This lid closes one side of a drone's camera and carries the camera module. Work from the housing's rim, with the origin on the pitch axis, x to the rear and y down. The rim is a rectangle of 65 by 44 mm with 8 mm corners, and has M2 inserts, 4 mm long, at (±26.5, ±16). The module weighs 55 g. Its side face lies 6.5 mm inside the rim and has two M2 threads, 4 mm deep, at (14, 0) and (−6, 0). Behind (4, 10), with its mouth 0.5 mm inside the rim, is the memory card's slot, 11.2 mm wide. Crews change the card in the field without opening the camera, and a rubber cover, 16.2 by 7.2 with 2.1 mm corners, will plug whatever opening you leave. The lid swings with the camera, so its outside should have nothing to catch on. It sees rain, and landings of 3 g. We build 120 cameras a year.

Since the module hangs on the lid, both come out together for service, and the module's position depends on one piece. I sinter it in PA12.

The plate is 3 mm thick and follows the rim's outline, with a 2.5 mm bevel round the outer edge. Two posts, 8 mm across, rise 6.5 mm to the module's face. M2 by 12 screws run through 9.5 mm of plate and post and engage 2.5 mm. That is short, but 55 g at 3 g is only 1.6 N.

Four more M2 screws, 8 long, reach the inserts at the corners and use their full 4 mm. All six heads are countersunk flush, so nothing catches as the camera nods.

The card's port is 15.6 by 6.6 mm with 1.8 mm corners, smaller than the rubber cover, which is squeezed by 0.3 mm a side. A squeeze of 0.1 mm a side wouldn't surely seal: sintering holds about ±0.3 mm, so a port of 16 by 7 mm could come out 0.1 mm wider than the cover. This one still squeezes it by 0.15 mm a side at worst. It leaves a fingernail's way to the 11.2 mm slot.

Left dry, the joint with the rim and the two module screws' holes would let rain into the camera. So I bed those two heads in a dab of silicone, and lay a 1 mm bead round the rim, inside the corner screws, before the lid goes on. The bead is cut for service and laid anew.

The part in CadQuery (millimetres):

```python
"""Camera lid. The housing's rim is at z = -28, and the lid's outside looks to -z."""

import cadquery as cq

CLEAR = {2: 2.4, 2.5: 2.9, 3: 3.4, 4: 4.5}  # clearance drills
SINK = 2.24  # ISO 10642 head, in diameters
CAMERA = (65, 44)
CAMERA_Y = (-31, 20)
CAMERA_R = 8
CAMERA_BEVEL = 2.5
LID_T = 3
MODULE = (44, 34, 32)
LID_SCREWS = [(x, z) for x in (26.5, -26.5) for z in (16, -16)]
MODULE_SCREWS = [(14, 0), (-6, 0)]  # their holes lead inside, so the heads are bedded in silicone
CARD_AT, CARD_PORT = (4, 10), (15.6, 6.6)  # microSD; 0.6 mm smaller than the rubber cover

LENS_Y = sum(CAMERA_Y) / 2

lid = (
    cq.Workplane("XY", origin=(0, 0, CAMERA_Y[0]))
    .box(*CAMERA, LID_T, centered=(True, True, False))
    .edges("|Z").fillet(CAMERA_R)
    .faces("<Z").edges().chamfer(CAMERA_BEVEL)
)

bosses = (
    cq.Workplane("XY", origin=(0, 0, CAMERA_Y[0] + LID_T))
    .pushPoints(MODULE_SCREWS)
    .circle(4)
    .extrude(LENS_Y - MODULE[2] / 2 - CAMERA_Y[0] - LID_T)
)

# the port for the memory card
port = (
    cq.Workplane("XY", origin=(*CARD_AT, CAMERA_Y[0]))
    .box(*CARD_PORT, LID_T, centered=(True, True, False))
    .edges("|Z").fillet(1.8)
)

outside = cq.Plane(origin=(0, 0, CAMERA_Y[0]), xDir=(1, 0, 0), normal=(0, 0, -1))

result = (
    lid.union(bosses)
    .cut(port)
    .copyWorkplane(cq.Workplane(outside))
    .pushPoints([(x, -y) for x, y in LID_SCREWS + MODULE_SCREWS])  # y is flipped, seen from outside
    .cskHole(CLEAR[2], SINK * 2, 90)
)
```
